A spraying drone's battery socket stands on a circuit board and reaches up through the deck. Spray and rain mustn't run down beside it into the electrics.

- The deck is 2 mm thick. Its window is 25.6 x 15 mm with 2.5 mm corner radii.
- The socket's body passes through the middle of the window. It measures 20.6 x 10 mm; at one end the corners are cut by 2.5 mm, at the other they are rounded to 1.25 mm.
- The deck is lifted off for service with the seal staying in it, and must go back over the socket by hand.
- Socket and window may be a few tenths of a millimetre out of line.
- Outdoors, 0 to 50 °C, with water-based crop chemicals.
- 200 a year.

The joint must stay tight while the socket sits slightly off centre, and must slip on and off. A soft ring bonded in the window does both. EPDM suits weather and water-based sprays.

The ring is flat and of constant section, so it is laser cut from 2 mm sheet and needs no mould. At that thickness it lies flush with both faces of the deck. Its outside fills the window, leaving a rim 2.5 mm wide between deck and socket that can give to either side.

The opening follows the socket's keyed outline but is 0.2 mm smaller all round, 20.2 x 9.6 mm. The rubber therefore presses on the socket all round while the two are less than 0.2 mm out of line; for more, the deck is shifted in its screw holes before the screws are tightened. It can still be pressed down by hand.

The model, in CadQuery:

```python
"""Inlet seal. Bonded in the deck's window and stretched over the battery socket"""

import cadquery as cq

PLATE_T = 2
INLET_SIZE = (20.6, 10)
SEAL_W, SEAL_GRIP = 2.5, 0.2


def inlet_window(depth):
    return (
        cq.Workplane("XY")
        .rect(*(size + 2 * SEAL_W for size in INLET_SIZE))
        .extrude(depth)
        .edges("|Z")
        .fillet(SEAL_W)
    )


def xt_body(wide, thick, length):
    """The keyed section of an XT connector: two corners of one end are cut."""
    return (
        cq.Workplane("XY")
        .rect(wide, thick)
        .extrude(length)
        .edges("|Z and <X")
        .chamfer(thick / 4)
        .edges("|Z and >X")
        .fillet(thick / 8)
    )


seal = inlet_window(PLATE_T).cut(
    xt_body(*(size - 2 * SEAL_GRIP for size in INLET_SIZE), PLATE_T)
)

result = seal
```
